Both air connections of a twin-piston rotary actuator enter through this cover, which sends each supply to two places.

- Datum: joint with the body, midway between its bores; x across, y up, z outward.
- R 1/8 fittings at (±17, 0), facing outward.
- Left port: to (−24.7, 9.5) and (8.3, 3.2). Right port: to (24.7, 9.5) and (−8.3, −3.2). The circuits mustn't meet.
- These points are holes in a 3 mm plate between cover and body: 40.6 × 24 mm, with tabs from x ±20.3 to ±29.5, 28.4 mm high. A notch 8.4 mm wide, rounded about (0, 9.5) and open at the top, leaves room for a boss round the top bolt. The cover must clamp the plate onto a rubber gasket in the body.
- A rubber seal, 1.5 mm high and 1.2 mm wide, runs round each circuit against the plate. A web 1.6 mm wide and 0.9 mm thick joins the two loops at (0, −1.2).
- M5 × 16 bolts at (0, 9.5) and (±25.2, −10), heads 8.5 mm across.
- Round 4 mm switches slide past at (±29.2, ±5).
- Within the body's 63 × 29 mm; at most 16 mm thick.
- 1.0 MPa; 20,000 a year.

The two circuits pass each other between the ports, one above the other, so they are open channels in the cover's inner face, which the plate closes. Die casting forms them with the outside shape. The A380 casting is impregnated and leak-tested against pores.

The channels are 2.8 mm wide. Round them runs a seat 5.5 mm wide and 1.2 mm deep, which leaves a 1.35 mm ledge for the cord and squeezes it by 20%. About 3 mm of metal remains between each port's thread and the other circuit's channel.

The plate lies in a recess 3 mm deep, milled together with the seal seats. The rim is then cut back by 0.1 mm, so the bolts press on the plate and not on the body.

At 14 mm thick, the cover has 11 mm between its outer face and the plate, of which the seal seat leaves 9.8 mm of metal round each port. The holes are drilled through at 8.6 mm and tapped 9.3 mm deep with parallel Rp 1/8 thread. Side slots, 4.4 mm wide at their narrowest, let the switches through.

The part in FreeCAD (millimetres):

```python
"""Port cover."""

import math
import FreeCAD as App
import Part
from FreeCAD import Vector

SIDES = (-1, 1)
EDGE = 0.3  # broken edge
BORE_Y = 15.2
PASSAGE_Y = 24.7
PASSAGE_V = 9.5
PASSAGES = [(s * PASSAGE_Y, PASSAGE_V) for s in SIDES]
GROOVE_Y = 29.2
GROOVE_V = 5
GROOVES = [(s * GROOVE_Y, t * GROOVE_V) for s in SIDES for t in SIDES]
TOP_BOLT, CORNER_BOLT = (0, 9.5), (25.2, -10)
BOLTS = [TOP_BOLT, *[(s * CORNER_BOLT[0], CORNER_BOLT[1]) for s in SIDES]]
PORT_TAP = (9.73, 0.907, 8.6, 9.3, 11)
SEAT_DEPTH = 1.2
WEB_SEAT_W = 2
WEB_T = 0.9
COVER_W, COVER_H, COVER_T, COVER_R = 62.5, 28.5, 14, 0.8
DRAFT, PLATE_DRAFT, CORE_DRAFT, CORE_R = 1.3, 2, 2.5, 0.6  # for the dies
BOLT_HOLE_D = 5.3
BOLT_SEAT = 7.5
NOTCH_W = 9.4
POCKET_DEPTH = 10.5
PLATE_T, PLATE_HALF_H, TAB_Y, PLATE_PLAY, PLATE_R, BOLT_BOSS_D = 3, 12, (20.3, 29.5), 0.2, 1.2, 8.4
RIM_GAP = 0.1  # the port cover's rim stands clear of the body, so that its bolts clamp the plate on both seals
SLOT_W = 4.4  # the switches slide in through the port cover
PORT_Y = 17
PORTS = [(s * PORT_Y, 0) for s in SIDES]
FEED_R = 7.6
FEED_ANGLE = 25
FEEDS = [(s * (BORE_Y - FEED_R * math.cos(math.radians(FEED_ANGLE))), s * FEED_R * math.sin(math.radians(FEED_ANGLE))) for s in SIDES]
CHANNEL_W, CHANNEL_DEPTH, CHANNEL_BEND, SUMP_W = 2.8, 1.5, 7, 2.3
CHANNEL_SEAT_W, PORT_SEAT_D, SEAT_R = 5.5, 11.2, 1  # seat of the shaped seal
CHANNELS = [  # each port opens into the passage on its own side and across to the other bore; 3 of metal parts the two circuits
    [PORTS[0], (-10, 4), (0, 2), FEEDS[1]],
    [PORTS[1], (10, -4.5), (0, -4.5), FEEDS[0]],
]
SEAL_WEB_AT, SEAL_WEB_L = (0, -1.2), 2.2
PORT_POCKETS = [((-17, -9.9), (17, -9.9), 3.2), *[((s * 8.5, 9.6), (s * 17, 9.6), 3.6) for s in SIDES], *[((s * 26, 0), (s * 27, 0), 2.6) for s in SIDES]]
SUMPS = [((-7.5, 3.5), (-2.5, 2.5)), ((3, 2.4), (6.5, 2.9)), ((1.5, -4.5), (7.5, -4.5)), ((-6.5, -3.5), (-2.5, -4.1)), *[(at, at) for at in PASSAGES]]  # the channels go deeper here


def prism(outline, z, height, taper=0):
    """A prism on an outline at z, its sides leaning in by taper.

    The outline runs counterclockwise: arcs (x, y, radius, from, to) joined by straight lines.
    The angles are those of the outward normal; the radius of a hollow arc is negative.
    """
    inset = abs(height) * math.tan(math.radians(taper))

    def point(arc, angle, end):
        r, a = arc[2] - end * inset, math.radians(angle)
        return Vector(arc[0] + r * math.cos(a), arc[1] + r * math.sin(a), z + end * height)

    faces, rims = [], ([], [])
    for arc, following in zip(outline, outline[1:] + outline[:1]):
        x, y, _, a, b = arc
        side = Part.LineSegment(point(arc, min(a, b), 0), point(arc, min(a, b), 1)).toShape()
        faces.append(side.revolve(Vector(x, y, 0), Vector(0, 0, 1), abs(b - a)))
        lines = [(point(arc, b, end), point(following, following[3], end)) for end in (0, 1)]
        straight = lines[0][0].distanceToPoint(lines[0][1]) > 1e-6
        if straight:
            (p, q), (s, t) = lines
            faces.append(Part.Face(Part.makePolygon([p, q, t, s, p])))
        for end in (0, 1):
            rims[end].append(Part.Arc(point(arc, a, end), point(arc, (a + b) / 2, end), point(arc, b, end)).toShape())
            if straight:
                rims[end].append(Part.LineSegment(*lines[end]).toShape())
    faces += [Part.Face(Part.Wire(rim)) for rim in rims]
    skin = Part.makeCompound(faces)
    skin.sewShape()
    return Part.makeSolid(skin)


def rounded_rectangle(x, y, w, h, r):
    corners = [(1, -1), (1, 1), (-1, 1), (-1, -1)]
    return [(x + s * (w / 2 - r), y + t * (h / 2 - r), r, 90 * i - 90, 90 * i) for i, (s, t) in enumerate(corners)]


def track(points, width):
    """The outline of a band with round ends along a channel; the end at its first point comes last."""
    r = width / 2
    courses = [math.degrees(math.atan2(b[1] - a[1], b[0] - a[0])) for a, b in zip(points, points[1:])]
    right, left = [], []
    for (x, y), course, following in zip(points[1:-1], courses, courses[1:]):
        turn = (following - course + 180) % 360 - 180
        bend = math.copysign(CHANNEL_BEND, turn)
        reach = bend / math.cos(math.radians(turn / 2))
        middle = math.radians(course + turn / 2)
        cx, cy = x - reach * math.sin(middle), y + reach * math.cos(middle)
        right.append((cx, cy, r + bend, course - 90, course + turn - 90))
        left = [(cx, cy, r - bend, course + turn + 90, course + 90), *left]
    last = (*points[-1], r, courses[-1] - 90, courses[-1] + 90)
    first = (*points[0], r, courses[0] + 90, courses[0] + 270)
    return [*right, last, *left, first]


def tapped(tap, mouth=EDGE):
    """The room of a tapped hole below z = 0, with a chamfered mouth and a flat end."""
    d, _, drill, thread_depth, drill_depth = tap
    outline = [(0, 0), (d / 2 + mouth, 0), (d / 2, -mouth), (d / 2, -thread_depth), (drill / 2, -thread_depth), (drill / 2, -drill_depth), (0, -drill_depth), (0, 0)]
    profile = Part.Face(Part.makePolygon([Vector(x, 0, z) for x, z in outline]))
    return profile.revolve(Vector(0, 0, 0), Vector(0, 0, 1), 360)


def seal_seat(k):
    """The outline of the shaped seal's seat round one port and along its two channels."""
    r = PORT_SEAT_D / 2
    x, y = PORTS[k]
    lean = math.degrees(math.asin((CHANNEL_SEAT_W / 2 + SEAT_R) / (r + SEAT_R)))

    def neck(angle, start, end):
        a = math.radians(angle)
        return (x + (r + SEAT_R) * math.cos(a), y + (r + SEAT_R) * math.sin(a), -SEAT_R, start, end)

    bands = [track(points, CHANNEL_SEAT_W) for points in ([PORTS[k], PASSAGES[k]], CHANNELS[k])]
    outline = []
    for band, other in (bands, bands[::-1]):
        course, following = band[-1][3] - 90, other[-1][3] - 90
        outline.append(neck(course - lean, course - lean, course - 90))
        outline += band[:-1]
        outline.append(neck(course + lean, course + 90, course + lean))
        outline.append((x, y, r, course + lean, course + lean + (following - course - 2 * lean) % 360))
    return outline


def cover_block():
    """The outside: a drafted block with a notch for each bolt head."""
    block = prism(rounded_rectangle(0, 0, COVER_W, COVER_H, COVER_R), 0, COVER_T, DRAFT)
    block = block.makeFillet(EDGE, [e for e in block.Edges if e.CenterOfMass.z > COVER_T - 0.01])
    for y, v in BOLTS:
        if y:
            notch = rounded_rectangle(y + math.copysign(NOTCH_W / 2, y), v - NOTCH_W / 2, 2 * NOTCH_W, 2 * NOTCH_W, NOTCH_W / 2)
        else:
            notch = track([(y, v), (y, v + NOTCH_W)], NOTCH_W)
        block = block.cut(prism(notch, COVER_T, BOLT_SEAT - COVER_T, DRAFT))
    return block


def cores(slots, start, end):
    """Tapered die cores with round tips, from one height up to another; each is (from, to, width)."""
    rooms = []
    for a, b, width in slots:
        if a == b:
            tip = width / 2 - (end - start) * math.tan(math.radians(CORE_DRAFT))
            core = Part.makeCone(width / 2, tip, end - start, Vector(*a, start))
        else:
            core = prism(track([a, b], width), start, end - start, CORE_DRAFT)
        rooms.append(core.makeFillet(CORE_R, [e for e in core.Edges if e.CenterOfMass.z > end - 0.01]))
    return rooms


def switch_slots():
    """The slots in the port cover through which the switches slide in."""
    width = SLOT_W + 2 * COVER_T * math.tan(math.radians(DRAFT))
    return [prism(track([(y, v), (y + math.copysign(2 * SLOT_W, y), v)], width), COVER_T, -COVER_T, DRAFT) for y, v in GROOVES]


def plate_recess():
    """The recess for the plate in the port cover, out of which the plate's four tabs look."""
    r = PLATE_R
    boss_r = BOLT_BOSS_D / 2 - PLATE_PLAY
    h = PLATE_HALF_H + PLATE_PLAY
    # centres of the tabs' corners, which lie outside the cover
    inner, outer = TAB_Y[0] - PLATE_PLAY + EDGE, TAB_Y[1] + PLATE_PLAY - EDGE
    end = COVER_H / 2 + 1 - EDGE
    half = [
        (TAB_Y[0] - PLATE_PLAY - r, -h - r, -r, 270, 180),
        (inner, -end, EDGE, 180, 270),
        (outer, -end, EDGE, 270, 360),
        (outer, end, EDGE, 0, 90),
        (inner, end, EDGE, 90, 180),
        (TAB_Y[0] - PLATE_PLAY - r, h + r, -r, 180, 90),
        (boss_r + r, h - r, r, 90, 180),
    ]
    boss = (*TOP_BOLT, -boss_r, 180, 0)
    other_half = [(-x, y, radius, 180 - b, 180 - a) for x, y, radius, a, b in reversed(half)]
    return prism([*half, boss, *other_half], 0, PLATE_T, PLATE_DRAFT)


def port_cover_casting():
    cover = cover_block()
    rooms = [*switch_slots(), plate_recess()]
    for k, points in enumerate(CHANNELS):
        rooms.append(prism(seal_seat(k), PLATE_T, SEAT_DEPTH))
        # air channel to the other bore
        rooms.append(prism(track(points, CHANNEL_W), PLATE_T, SEAT_DEPTH + CHANNEL_DEPTH, CORE_DRAFT))
        # air channel to the passage
        rooms.append(prism(track([PORTS[k], PASSAGES[k]], CHANNEL_W), PLATE_T, SEAT_DEPTH + CHANNEL_DEPTH, CORE_DRAFT))
    x, y = SEAL_WEB_AT
    rooms.append(Part.makeBox(WEB_SEAT_W, SEAL_WEB_L, WEB_T, Vector(x - WEB_SEAT_W / 2, y - SEAL_WEB_L / 2, PLATE_T)))
    rooms += cores(PORT_POCKETS, PLATE_T, POCKET_DEPTH)
    rooms += cores([(a, b, SUMP_W) for a, b in SUMPS], PLATE_T + SEAT_DEPTH + CHANNEL_DEPTH, POCKET_DEPTH)
    for room in rooms:
        cover = cover.cut(room)
    return cover.removeSplitter()


cover = port_cover_casting()
cover = cover.cut(Part.makeBox(2 * COVER_W, 2 * COVER_H, RIM_GAP, Vector(-COVER_W, -COVER_H, 0)))
for y, v in BOLTS:
    cover = cover.cut(Part.makeCylinder(BOLT_HOLE_D / 2, BOLT_SEAT, Vector(y, v, 0)))
for y, v in PORTS:
    cover = cover.cut(tapped(PORT_TAP).translated(Vector(y, v, COVER_T)))

result = cover.removeSplitter()
Part.show(result)
```
